On each side of a robot's 13.5 kg battery, a member is needed between two upright 6 mm frame plates that face each other 165 mm apart, both to anchor the battery's hold-down strap and to carry a bumper's blow from the outer plate to the inner one. Taking y from the robot's centreline and z from the ground, struts push on the outer plate at y 177, z 81 and 109, with 1.6 kN in all at worst on one side; the strap's foot lies at z 100 from y 169 to 192 and takes an M5 screw at y 184, 80 mm from the outer plate. The battery's tray reaches y 161, a caster's mounting plate begins at y 202, its wheel swings below z 80, and the yearly need is 240.

Strap and bumper can share one straight bar if it lies where both act. The struts' mean height is z = 95. A 10 mm thick bar with its top at z = 100 has its middle exactly there, so a blow that both struts share evenly runs along it without bending it up or down.

It is 30 mm wide, from y = 164 to 194. That supports the strap's whole foot, and leaves 3 mm to the tray and 8 mm to the caster's plate. The wheel passes 10 mm below.

Beside the screw's hole the full 1.6 kN meets 25 × 10 mm, or 6.4 MPa. If one strut takes it all, 14 mm above or below the bar's middle, its 22 N m adds at most 54 MPa. S235 yields at 235 MPa, so strength doesn't set the thickness. The thread gains from it: 10 mm is twice the diameter of an M5, tapped straight through.

The bar is laser-cut from S235 plate, tumbled to break its edges, and welded at both ends.

The model, in CadQuery:

```python
"""Battery ledge. z = 0 is the bar's middle, 95 above the ground; the robot's other side takes the same bar turned over."""

import cadquery as cq

PLATE, PAD = 6, 10
MID_X = 225
END_X = 396
STRAP_X = 316
STRAP_Y = 184
GATE_Y = (164, 190)
LEDGE_W = 30  # the ledges carry the battery's strap, and lead the bumper's load from the outer plate into the inner one

ledge = (
    cq.Workplane("XY", origin=(-END_X, GATE_Y[0], -PAD / 2))
    .box(END_X - MID_X - PLATE, LEDGE_W, PAD, centered=False)
    .cut(cq.Workplane("XY").center(-STRAP_X, STRAP_Y).circle(5 / 2).extrude(PAD, both=True))
)

result = ledge
```
